The door of a small aircraft opens outward by 70° on hinges hidden behind fixed skin. Design the lower moving arm of the front door, two per aircraft and 200 a year; port and starboard should share one shape.

Datum is the pin: x aft, y outboard, door shut. The pin is an M8 screw in a fixed fork with a 6.4 mm slot, whose flat floor at x -14 has to stop the door at both ends of its swing. The fixed skin ends at x 45, where its outer face is about 36 outboard. The door's aluminium inner frame begins at x 51. Its inner face is at about y 40 at x 70, and y 58 at x 153. The arm is fixed to it.

Worst load at the pin: 300 N sideways and 75 N down, from a hand on the open door. A check strap between door and floor comes taut as the door reaches 70°, and takes a push against the open stop off the hinges.

The pin lies behind fixed skin, so a straight arm would strike the skin's edge as the door opens. The arm is therefore a gooseneck: it goes inboard from the pin, then round in an arc centred on the pin. The skin's corner is about 58 mm from the pin and the arc's inner radius is 72 mm, so the arm stays 14 mm clear of it through the whole swing.

It is cut by laser from 6 mm 6061-T6, which fits the slot and welds to the frame. Being flat, it serves the other side turned over. Only the 8.1 mm eye is drilled.

The bow is 26 mm wide. At its mean radius of 85 mm, 300 N bends it with about 38 MPa, and 75 N downward twists it with about 24 MPa. The 24 mm wide leg from the pin sees about 75 MPa where it joins the bow. All this stays below the 110 MPa left beside a weld.

Two heels at the eye meet the fork's floor, one shut and one at 70°. The foot follows the frame for more than 80 mm of weld.

The part in build123d (millimetres):

```python
"""Front lower hinge arm."""

import functools
import itertools
import math
from bisect import bisect
from build123d import *

BOND = 0.1  # glue line
UP = (0, 0, 1)
STARBOARD = (0, 1, 0)


def drill(bores):
    """Cuts holes in the part that is being built."""
    tools = []
    for bore in bores:
        way = Vector(bore.along)
        mouth = Plane(Vector(bore.at) - way, z_dir=way)
        tools.append(Solid.make_cylinder(bore.drill / 2, bore.depth + 1, mouth))
        if bore.thread:
            tools.append(Solid.make_cylinder(bore.d / 2, bore.thread + 1, mouth))
    add(tools, mode=Mode.SUBTRACT)


def polar(radius, angle):
    return radius * math.cos(math.radians(angle)), radius * math.sin(math.radians(angle))


def shape_of(outline):
    """A face from its corners, (x, y) or (x, y, radius)."""
    with BuildSketch() as sketch:
        with BuildLine():
            Polyline(*(p[:2] for p in outline), close=True)
        make_face()
        for x, y, radius in (p for p in outline if len(p) > 2 and p[2]):
            fillet(sketch.vertices().sort_by_distance((x, y, 0))[0], radius)
    face = sketch.face()
    return face if face.normal_at().Z > 0 else -face


def plate(face, thickness, bores=()):
    """A flat piece on z = 0."""
    with BuildPart() as part:
        extrude(face, amount=thickness, dir=UP)
        if bores:
            drill(bores)
    return part.part


NOSE_X = -2675
TOP_LINE = [(NOSE_X, 945), (-2655, 1025), (-2595, 1118), (-2500, 1228), (-2310, 1412), (-2030, 1645), (-1745, 1850), (-1440, 2018), (-1150, 2042), (-300, 2042), (500, 2012),
            (920, 1992), (1685, 1955), (2235, 1905), (2850, 1850)]
KEEL_LINE = [(NOSE_X, 945), (-2662, 855), (-2615, 765), (-2520, 660), (-2390, 565), (-2210, 475), (-2000, 390), (-1800, 342), (-1500, 327), (-880, 322), (-410, 335), (-220, 385),
             (-95, 460), (160, 666), (440, 872), (820, 1025), (1260, 1140), (1760, 1280), (2515, 1470), (2850, 1560)]
WAIST_LINE = [(NOSE_X, 945), (-2300, 960), (-1800, 1010), (-900, 1120), (0, 1270), (900, 1500), (1800, 1630), (2850, 1720)]
HALF_WIDTH = [(NOSE_X, 0), (-2655, 100), (-2595, 195), (-2500, 280), (-2310, 390), (-2030, 495), (-1745, 565), (-1400, 620), (-900, 650), (-300, 645), (300, 605), (900, 530),
              (1500, 420), (2100, 295), (2850, 135)]
FULL_ABOVE = [(NOSE_X, 2), (-2300, 2.1), (-1700, 2.4), (-1000, 2.8), (500, 3), (2850, 3)]  # 2 is an ellipse, 4 nearly square
FULL_BELOW = [(NOSE_X, 2), (-2300, 2.3), (-1750, 3.1), (-900, 3.5), (300, 3.8), (1300, 3.8), (2850, 3)]
CHIN_DROP, CHIN_FULL = [(-2450, 108), (-2235, 72), (-2000, 34), (-1800, 6), (-1650, 0)], [(-2450, 1), (-2235, 0.8), (-1850, 0), (-1650, 0)]  # the belly's lip stands off the nose
SPONSON = [(-2330, 380), (-1755, 825), (-1335, 935), (-490, 1008), (-205, 975), (340, 835), (-200, 370), (-2330, 330)]  # the raised flank, clockwise
SPONSON_PROUD, SPONSON_BEVEL = 50, 120
CREASES = [((-210, 1070), (2600, 1470)), ((445, 1500), (2700, 1700))]
CREASE_PROUD, CREASE_SPREAD = 16, 150
PYLON_TOP, PYLON_HALF = 2050, [(-450, 330), (600, 330), (1200, 240), (1500, 150), (1720, 60)]
PYLON_FADE = (1380, 1720)
HULL_POINTS, HULL_BAND = 40, 3  # points on half a section; sections to a strip of the surface


def along(line, x):
    """The value at x of a fair curve through the points of a line; it never overshoots them."""
    line, x = [(math.sqrt(u - NOSE_X), v) for u, v in line], math.sqrt(x - NOSE_X)  # so that the nose ends round
    k = min(max(bisect([p[0] for p in line], x) - 1, 0), len(line) - 2)

    def rate(i):
        i = min(max(i, 0), len(line) - 2)
        return (line[i + 1][1] - line[i][1]) / (line[i + 1][0] - line[i][0])

    p, q = (2 * a * b / (a + b) if a * b > 0 else 0 for a, b in ((rate(k - 1), rate(k)), (rate(k), rate(k + 1))))
    (x0, a), (x1, b) = line[k], line[k + 1]
    h = x1 - x0
    t = min(max((x - x0) / h, 0), 1)
    return (1 + 2 * t) * (1 - t) ** 2 * a + t * (1 - t) ** 2 * h * p + t * t * (3 - 2 * t) * b + t * t * (t - 1) * h * q


def ramp(v, soft=0.3):
    """0 below 0, 1 above 1, straight between, with rounded knees."""
    def knee(u):
        return max(u, 0) if abs(u) >= soft else (u + soft) ** 2 / (4 * soft)

    return knee(v) - knee(v - 1)


def relief(x, z):
    """How far the sponson and the tail's creases stand out of the flank."""
    proud = SPONSON_PROUD
    for (x0, z0), (x1, z1) in zip(SPONSON, SPONSON[1:] + SPONSON[:1]):
        proud *= ramp(((x - x0) * (z1 - z0) - (z - z0) * (x1 - x0)) / math.hypot(x1 - x0, z1 - z0) / SPONSON_BEVEL) if x0 != x1 else 1
    for (x0, z0), (x1, z1) in CREASES:
        off = (z - z0 - (x - x0) * (z1 - z0) / (x1 - x0)) / CREASE_SPREAD
        proud += CREASE_PROUD * ramp((x - x0) / 400) * (ramp(1 + off, 0.2) - ramp(off, 0.2))
    return proud


def half_section(x, chin):
    """Evenly spaced points of the starboard half of a section, from keel to crown."""
    half, mid, top = along(HALF_WIDTH, x), along(WAIST_LINE, x), along(TOP_LINE, x)
    halves = ((mid - along(KEEL_LINE, x) + chin * along(CHIN_DROP, x), along(FULL_BELOW, x) + chin * along(CHIN_FULL, x)), (top - mid, along(FULL_ABOVE, x)))
    fine = []
    for k in range(721):
        across, up = math.sin(k * math.pi / 720), -math.cos(k * math.pi / 720)
        high, n = halves[up > 0]
        r = (abs(across) ** n + abs(up) ** n) ** (-1 / n)
        fine.append((half * r * across, mid + high * r * up))
    run = [0, *itertools.accumulate(math.dist(a, b) for a, b in zip(fine, fine[1:]))]
    points = []
    for k in range(HULL_POINTS + 1):
        s = run[-1] * k / HULL_POINTS
        i = min(bisect(run, s) - 1, len(run) - 2)
        y, z = (a + (b - a) * (s - run[i]) / (run[i + 1] - run[i]) for a, b in zip(fine[i], fine[i + 1]))
        y += relief(x, z) * ramp(y / half * 2 - 0.6)
        if z > mid and x > PYLON_HALF[0][0]:
            z += (PYLON_TOP - top) * (1 - ramp((x - PYLON_FADE[0]) / (PYLON_FADE[1] - PYLON_FADE[0]))) * ramp((along(PYLON_HALF, x) - y) / 170 + 0.6)
        points.append(Vector(x, y, z))
    return points


@functools.cache
def hull_grid(chin):
    """Rows of (point, outward normal) on the starboard half."""
    stations = [NOSE_X + (0.25 + 1.65 * k) ** 2 for k in range(16)] + list(range(-1970, 2900, 80))
    rows = [half_section(x, chin) for x in stations if not chin or -2450 < x < 300]
    grid = []
    for i, row in enumerate(rows):
        before, after = rows[max(i - 1, 0)], rows[min(i + 1, len(rows) - 1)]
        ring = [Vector(row[1].X, -row[1].Y, row[1].Z), *row, Vector(row[-2].X, -row[-2].Y, row[-2].Z)]
        grid.append([(p, (ring[k + 2] - ring[k]).cross(after[k] - before[k]).normalized()) for k, p in enumerate(row)])
    return grid


@functools.cache
def hull_rings(depth, chin):
    """The sections that lie depth inside the outer shape."""
    wires = []
    for i, row in enumerate(grid := hull_grid(chin)):
        half = [p - n * depth for p, n in row]
        if i in (0, len(grid) - 1):
            half = [Vector(half[HULL_POINTS // 2].X, p.Y, p.Z) for p in half]
        ring = half + [Vector(p.X, -p.Y, p.Z) for p in half[-2:0:-1]]
        wires.append(Wire([Edge.make_spline(ring, periodic=True, parameters=list(range(len(ring) + 1)))]))
    return wires


@functools.cache
def hull_bands(depth, chin=False):
    rings = hull_rings(depth, chin)
    return [Shell.make_loft(rings[k:k + HULL_BAND + 1]).face() for k in range(0, len(rings) - 1, HULL_BAND)]


@functools.cache
def hull_body(depth, chin=False):
    rings = hull_rings(depth, chin)
    return Solid(Shell([*hull_bands(depth, chin), Face(rings[0]), Face(rings[-1])]))


def flank(x, z, depth=0):
    """The point of the starboard flank at x and z, with its outward normal."""
    point, normal = max(hull_body(depth).find_intersection_points(Axis((x, 0, z), STARBOARD)), key=lambda hit: hit[0].Y)
    return point, normal if normal.Y > 0 else -normal


def lining(plane, thickness, depth, reach=5000, chin=False):
    """For a flat piece that lies on a plane: its greatest radius at each angle round the plane's origin, if both its faces stay inside the hull at that depth."""
    faces = []
    for level in (0, thickness):
        cut = hull_body(depth, chin).intersect(Face.make_rect(reach, reach, plane.offset(level))).edges()
        points = [plane.to_local_coords(p) for edge in cut for p in edge.positions(deflection=0.004)]
        ring = sorted((math.atan2(p.Y, p.X), p.X, p.Y) for p in points)
        ring = [ring[0], *(b for a, b in zip(ring, ring[1:]) if b[0] - a[0] > 1e-7)]
        faces.append([(ring[-1][0] - math.tau, *ring[-1][1:]), *ring, (ring[0][0] + math.tau, *ring[0][1:])])

    def radius(angle):
        c, s = polar(1, angle)
        pairs = (ring[(k := bisect(ring, (math.atan2(s, c),))) - 1:k + 1] for ring in faces)
        return min((x0 * y1 - x1 * y0) / (c * (y1 - y0) - s * (x1 - x0)) for (_, x0, y0), (_, x1, y1) in pairs)

    return radius


def turn(point, angle):
    """A corner (x, y, ...) turned about the origin."""
    p = Vector(point[0], point[1]).rotate(Axis.Z, angle)
    return (p.X, p.Y, *point[2:])


DOOR_FRAME_T = 1.5
BED_T = 3
LINING = BED_T + BOND
DOOR_IN = LINING + DOOR_FRAME_T
B_FOOT = (-1055, 675)
B_TOP = (-850, 1936)
A_KNEE, A_FOOT = (-1772, 1250), (-1855, 760)
HINGE_AHEAD, HINGE_REACH, HINGE_DEPTH, DOOR_FRAME_WEB = 45, 28, 29, 4
DOOR_EDGE = {"Front": (A_FOOT, A_KNEE), "Rear": (B_FOOT, B_TOP)}
HINGE_Z = {"Front": (830, 1160), "Rear": (810, 1330)}


def leaning(x, z, lean):
    """A plane across the cabin through (x, z) that leans aft; its x is the aircraft's y, and it faces aft."""
    return Plane((x, 0, z), x_dir=STARBOARD, z_dir=(math.cos(math.radians(lean)), 0, -math.sin(math.radians(lean))))


def edge_x(door, z):
    (x0, z0), (x1, z1) = DOOR_EDGE[door]
    return x0 + (x1 - x0) * (z - z0) / (z1 - z0)


def hinge_plane(door):
    """The front face of the frame that carries a door."""
    (x0, z0), (x1, z1) = DOOR_EDGE[door]
    return leaning(edge_x(door, 1000), 1000, math.degrees(math.atan2(x1 - x0, z1 - z0))).offset(-HINGE_AHEAD - HINGE_REACH - DOOR_FRAME_WEB)


def height_on(plane, z, level=0):
    """The y of a plane at which a face that lies level behind it has the height z."""
    return (z - plane.offset(level).origin.Z) / plane.y_dir.Z


@functools.cache
def hinges(door):
    """The planes of a starboard door's two hinges: z along the axis, x aft, y outward."""
    plane = hinge_plane(door).offset(DOOR_FRAME_WEB + HINGE_REACH)
    spots = [plane.from_local_coords((0, height_on(plane, z))) for z in HINGE_Z[door]]
    low, high = (flank(p.X, p.Z)[0] - Vector(0, HINGE_DEPTH) for p in spots)
    return [Plane(p, x_dir=plane.z_dir, z_dir=high - low) for p in (low, high)]


DOOR_SWING = 70
ARM_T = 6
ARM_EYE = 13.5
ARM_BOW = (72, 98)
CLEVIS_FLOOR = 14
ARM_PIN = 8.1


@functools.cache
def hinge_arm(door, k):
    """A gooseneck that is welded to the door's frame; its two heels stop the door, shut and open, on the clevis's floor."""
    plane = hinges(door)[k]
    middle = Vector(100, -250)
    radius = lining(Plane(plane.from_local_coords((*tuple(middle)[:2], -ARM_T / 2)), x_dir=plane.x_dir, z_dir=plane.z_dir), ARM_T, DOOR_IN + 0.07, 800)
    inner, outer = ARM_BOW
    with BuildSketch() as outline:
        Circle(outer)
        Circle(inner, mode=Mode.SUBTRACT)
        add(shape_of([(0, 0), polar(200, -80), polar(200, -20), polar(200, 45)]), mode=Mode.INTERSECT)
        add(shape_of([turn(p, -74) for p in ((0, -12), (outer - 2, -12), (outer - 2, 12), (0, 12))]))
        add(shape_of([(inner + 6, -12), (outer + 55, 22), (outer + 55, 90), (inner - 6, 90), (inner - 6, 40)]))
        Circle(ARM_EYE)
        add(shape_of([(0, 0), (-CLEVIS_FLOOR, -2), (-CLEVIS_FLOOR, -10), (4, -20)]))
        add(shape_of([turn(p, -DOOR_SWING) for p in ((0, 0), (0, 12), (-CLEVIS_FLOOR, 10), (-CLEVIS_FLOOR, 2))]))
        add(Pos(middle) * hinge_room(radius), mode=Mode.INTERSECT)
        Circle(ARM_PIN / 2, mode=Mode.SUBTRACT)
    return plate(outline.faces().sort_by(SortBy.AREA)[-1], ARM_T)


def hinge_room(radius):
    rim = Edge.make_spline([Vector(*polar(radius(a), a)) for a in range(60, 131, 2)])
    return Face(Wire([rim, Edge.make_line(rim @ 1, (0, 0)), Edge.make_line((0, 0), rim @ 0)]))


result = hinge_arm('Front', 0)
```
